A wire pin for piercing cartridge foil swings under the nose of a caulking gun. This part is its pivot, and must keep a steady friction on it for years.

Going outward from the barrel, the stack is:

- the front yoke's rim, steel 2.5 mm thick, curved to 37.4 mm outside radius;
- the pin's eye, of 3.5 mm wire, 6.3 mm in bore and 13.3 mm across;
- a wave washer, DIN 137 M6: 6.4 mm bore, 12 mm across, 0.5 mm thick, 1.6 mm high when free.

The washer should stay partly squeezed, never flat. The hole in the rim will suit your part. Inside the rim lies the cartridge, 66 mm across in a trough of 68 mm bore, so keep whatever stands there low; the trough is notched 9 mm wide at this spot.

Rain and sealant reach it. One a gun, 200,000 a year.

The friction must not depend on how hard the rivet is set. A 6 mm shoulder therefore seats on the yoke's rim and fixes the gap. It is 4.2 mm long: 3.5 mm for the eye and 0.7 mm for the washer. That squeezes the washer from 1.6 to 0.7 mm, and leaves it 0.2 mm from flat.

The outer head is flat, 14 mm across and 1.8 mm high, so it covers the washer and the eye. Its edge is rounded by 0.6 mm.

A 4 mm tail passes through the rim and is upset inside to a head 6.5 mm across and only 1 mm high. The head fits the trough's notch. It stands about 0.25 mm above the trough's bore, which the cartridge's 2 mm of play allows.

C10C is soft enough to head cold and to set without cracking. Zinc plating suits a joint that rubs and gets wet.

The model, in CadQuery:

```python
"""Pin rivet."""

import cadquery as cq

YOKE_T = 2.5
FLAT_HEAD_D, FLAT_HEAD_HEIGHT, RIVET_EDGE = 14, 1.8, 0.6
RIVET_D = 6
TAIL_D = 4
SET_D = 6.5
SET_HEIGHT = 1
PIN_D = 3.5
WASHER_GAP = 0.7
PIN_SHOULDER = PIN_D + WASHER_GAP
PIN_GRIP = YOKE_T + 0.15  # the set head bears on the rim's curve


def rivet_shank(shoulder, grip):
    """Shoulder, tail and set head, down from the head's seat."""
    shank = cq.Workplane("XY").circle(RIVET_D / 2).extrude(-shoulder)
    tail = cq.Workplane("XY", origin=(0, 0, -shoulder)).circle(TAIL_D / 2).extrude(-grip)
    set_head = (
        cq.Workplane("XY", origin=(0, 0, -(shoulder + grip)))
        .circle(SET_D / 2)
        .extrude(-SET_HEIGHT)
        .faces("<Z")
        .edges()
        .fillet(RIVET_EDGE)
    )
    return shank.union(tail).union(set_head)


rivet = (
    cq.Workplane("XY")
    .circle(FLAT_HEAD_D / 2)
    .extrude(FLAT_HEAD_HEIGHT)
    .faces(">Z")
    .edges()
    .fillet(RIVET_EDGE)
    .union(rivet_shank(PIN_SHOULDER, PIN_GRIP))
)

result = rivet
```
